A drone's camera module gives off 1 W inside a plastic barrel, 24 mm outside and 21.2 mm inside, and this part closes the barrel's end at x = -18.4, holds the module and cools it; x runs along the barrel, the camera looks along -y. Seen from above, the barrel's end is about 140 mm from the nearest rotor's axis, and the propellers reach 125 mm, so the wash passes it by. The camera is on whenever the pack is plugged in, on the ground too. The module's board is 12 mm wide, from x = -16 to 3, with its back at y = 3.2, 2.3 mm holes at x = -13, z = ±3.3, and a socket on its back from x = 0.4. The barrel has screw bosses inward to z = ±6.9 with 1.4 mm pilots at ±8.9, and a rib inward to y = 8.5, so that the camera can go in only one way round; 200 a year.

Heat decides the material. PA12 would trap 1 W, so the end plate and the module's shelf are one piece of 6061-T6, milled from a block and anodised.

The shelf is 3.6 mm thick and 12 mm wide, and the board lies on it in thermal paste. Over 13 mm of that section 1 W costs about 2 K. The disc's face and rim offer 6.5 cm² to the air. In the wash, at 75 W/m²K, that would mean about 20 K, but the disc hangs outside it. In nearly still air, at 15 W/m²K with radiation, 1 W means about 100 K, and still about 70 K if a third of the heat leaks out through the plastic barrel. That is too hot for an image sensor, so the disc can't cool the module alone. Fins on it have no room: at 45° of roll its edge passes 1.5 mm under the gimbal's box.

So the barrel's designer is asked for an aluminium barrel of the same shape: printed in AlSi10Mg, anodised black, with M1.6 threads in 1.25 mm holes in place of the 1.4 mm pilots. Thermal paste goes where the disc meets it, and two M1.6 x 4 screws reach 2.9 mm into it. Its 32 mm of length add 24 cm², which makes 30.5 cm² in all. Even at 10 W/m²K the rise is then about 33 K, which is to be tested on the ground with the rotors stopped. The barrel grows from about 5 g to 13.5 g, and adds at most 0.0002 N m to the load of a gimbal motor rated at 0.004 N m. The carrier isn't to be made before the barrel is changed: in the plastic one the module would still run about 70 to 100 K above the air.

The shelf ends at x = 0, just short of the socket. Two M2 threads through it hold the board.

A spigot 1.5 mm long centres the disc in the barrel with 0.2 mm of play. Flats at z = ±6.6 clear the bosses, and a third at y = 8.3 clears the rib. Turned half round, the full curve would strike the rib. The disc is 2.6 mm thick, so the screw heads sink 1.5 mm and still bear on 1.1 mm.

The model, in build123d:

```python
"""Camera carrier. The barrel's end and the camera's heat sink: the module lies on its shelf in thermal paste, and the disc, pasted to an aluminium barrel, shares the heat with it."""

from build123d import *

CLEAR_16 = 2  # M1.6 screws, into the aluminium barrel
HEAD_16 = (3.6, 1.5)
BARREL_D, BARREL_WALL, BARREL_X, END_T = 24, 1.4, (-21, 13.5), 2.6
BARREL_SCREW_Z, CAMERA_SCREWS = 8.9, [(-13, -3.3), (-13, 3.3)]
CAMERA_BOARD_Y = (2, 3.2)
SHELF_T, SHELF_W, CARRIER_EDGE = 3.6, 12, 0.5
SPIGOT_L = 1.5
SPIGOT_W = 13.2
SPIGOT_PLAY = 0.2
KEY_Y = 8.3
BARREL_R, BARREL_BORE_R = BARREL_D / 2, BARREL_D / 2 - BARREL_WALL


def spigot_outline():
    """Seen along the barrel: flats clear its screw bosses, and one its key."""
    with BuildSketch() as spigot:
        Circle(BARREL_BORE_R - SPIGOT_PLAY)
        with Locations((KEY_Y, 0)):
            Rectangle(BARREL_D, SPIGOT_W, align=(Align.MAX, Align.CENTER), mode=Mode.INTERSECT)
    return spigot.sketch


x0, x1, spigot = BARREL_X[0], BARREL_X[0] + END_T, spigot_outline()
with BuildPart() as carrier:
    with BuildSketch(Plane.YZ.offset(x0)):
        Circle(BARREL_R)
    extrude(amount=END_T)
    chamfer(carrier.edges().group_by(Axis.X)[0], CARRIER_EDGE)
    extrude(Plane.YZ.offset(x1) * spigot, SPIGOT_L, dir=(1, 0, 0))
    with Locations((x1, CAMERA_BOARD_Y[1], 0)):
        Box(-x1, SHELF_T, SHELF_W, align=(Align.MIN, Align.MIN, Align.CENTER))
    with Locations(Plane.XZ.offset(-CAMERA_BOARD_Y[1])), Locations(*CAMERA_SCREWS):
        Hole(1, SHELF_T)  # M2
    with Locations(Plane.ZY.offset(-x0)), Locations((BARREL_SCREW_Z, 0), (-BARREL_SCREW_Z, 0)):
        CounterBoreHole(CLEAR_16 / 2, HEAD_16[0] / 2, HEAD_16[1], END_T)

result = carrier.part
```
